A moving table needs a plate that holds a plastic housing for screwdriving. From the middle of the plate's front edge, x right and y back, the saddle below has M4 threads at x ±62, y 50 and 112, and 4 mm dowels 4 mm proud at (-62, 81) and (62, 64); its bearing strips are 8 mm wide along x ±62, y 13 to 151. On top go 5 mm pins at (42, 24), (42, 126) and (76, 133.5); two 9 mm rails with M3 screws at x -60, -40, -20, y 23 and 134; a toggle clamp with M4 screws at x -80 and -62, y 67 and 95; and two guides with M4 screws at (70, 8.5) and (13, 141). The housing covers x -4.8 to 94 from y 17 to 130, x -4.8 to 62 from there to y 147, and x -34 to 62 from there to y 212, with an opening round the guide at (13, 141). Its screws are at (86, 24), (2, 24), (86, 123) and (12, 206). Allow for 100 N downward. The yearly need is 300.

The housing rests directly on this plate, so flatness comes first. I cut it from ground 6061 plate, 8 mm thick, and leave the faces as they are. Outline and through holes are milled; threads and dowel seats follow in a jig.

The main field is 184 x 153 mm, which takes clamp, rails and guides. One screw lies far back at y 206, so a tongue from x -30 to 58 runs on to y 208 and supports the housing under it. Making the whole plate that deep would only add moving mass.

That screw lies 55 mm past the saddle's strips. Taken as a bar 88 mm wide and held at y 151, the tongue itself bends 0.02 mm under 100 N. But the strips run beside it, not under it, so the field between them gives too. Taken as a plate resting freely on two lines 120 mm apart, it sinks about 0.03 mm at y 151 and tilts by about 0.001, which adds 0.05 mm at the screw. That makes about 0.1 mm in all, still little for driving a screw.

The four screws to the saddle are sunk 4.5 mm, so nothing stands in the housing's or the clamp's way. One dowel seat fits closely and the other has 0.1 mm of play. The 5 mm pins are pressed into 4.98 mm holes. There is also a notch in the front edge, and there are two spare 4.5 mm holes at the left.

CAD program (CadQuery, mm):

```python
"""Fixture plate."""

import cadquery as cq

GUIDE = {9: (9, 6.5, 20, 3, 10, 2, 20, 28.9, 18.9, 10, 15, 3), 12: (12, 8, 25, 3.5, 13, 3, 27, 45.4, 32.4, 20, 20, 3.5), 15: (15, 10, 40, 5.5, 16, 4, 32, 42.1, 26.7, 20, 25, 4)}
FIXTURE = (184, 153, 8)
FIXTURE_FIX, FIXTURE_PINS = [(x, y) for x in (-62, 62) for y in (50, 112)], [(-62, 81), (62, 64)]
FIXTURE_SPARE_HOLES = [(-76, 15), (-76, 56)]
PUSH_RAILS = (23, 134)
PUSH_RAIL_X = -40
PUSH_RAIL_L = 60
TOGGLE_AT = (-88, 81)
TOGGLE_FIX = [(x, y) for x in (8, 26) for y in (-14, 14)]
WORK_PINS = [(42, 24), (42, 126)]
LOCATORS = [(70, 8.5, 0), (13, 141, 180)]
WORK_PIN_D = 5
FOULING_PIN = (76, 133.5)  # work that is turned round lands on it
CLEARANCE = {3: 3.4, 4: 4.5, 5: 5.5, 6: 6.6}
COUNTERBORE = {3: 6.5, 4: 7.5, 5: 9.5, 6: 11}
PIN_TIGHT, PIN_FREE = -0.02, (0.02, 0.1)  # seats of dowel pins; of a pair, the first locates the mating piece and the second only clocks it


def upright_edges(body, corners):
    """The vertical edges that stand on these corners."""
    return body.edges("|Z").filter(
        lambda e: any(abs(e.Center().x - a) < 0.01 and abs(e.Center().y - b) < 0.01 for a, b in corners)
    )


def around(at, pattern):
    return [(at[0] + x, at[1] + y) for x, y in pattern]


def rail_holes(size, length):
    pitch = GUIDE[size][2]
    count = int((length - 10) // pitch) + 1
    return [pitch * (k - (count - 1) / 2) for k in range(count)]


x, y, t = FIXTURE[0] / 2, FIXTURE[1], FIXTURE[2]
inner_corners = [(22, 18), (59, 18), (68, 141), (58, y), (-30, y)]
outer_corners = [(-x, 0), (x, 0), (x, 141), (68, y), (58, 208), (-30, 208), (-x, y)]

plate = (
    cq.Workplane("XY")
    .polyline([(-x, 0), (22, 0), (22, 18), (59, 18), (59, 0), (x, 0), (x, 141), (68, 141), (68, y), (58, y), (58, 208), (-30, 208), (-30, y), (-x, y)])
    .close()
    .extrude(-t)
)
plate = upright_edges(plate, inner_corners).fillet(3.5)
plate = upright_edges(plate, outer_corners).fillet(1)

plate = plate.pushPoints(FIXTURE_FIX).cboreHole(CLEARANCE[4], COUNTERBORE[4], 4.5)
for at, play in zip(FIXTURE_PINS, PIN_FREE):
    plate = plate.pushPoints([at]).hole(4 + play)
plate = (
    plate
    .pushPoints([*WORK_PINS, FOULING_PIN]).hole(WORK_PIN_D + PIN_TIGHT)
    .pushPoints(FIXTURE_SPARE_HOLES).hole(CLEARANCE[4])
    # tapped holes
    .pushPoints([(PUSH_RAIL_X + u, v) for v in PUSH_RAILS for u in rail_holes(9, PUSH_RAIL_L)]).hole(3)
    .pushPoints(around(TOGGLE_AT, TOGGLE_FIX) + [(a, b) for a, b, _ in LOCATORS]).hole(4)
)

result = plate
```
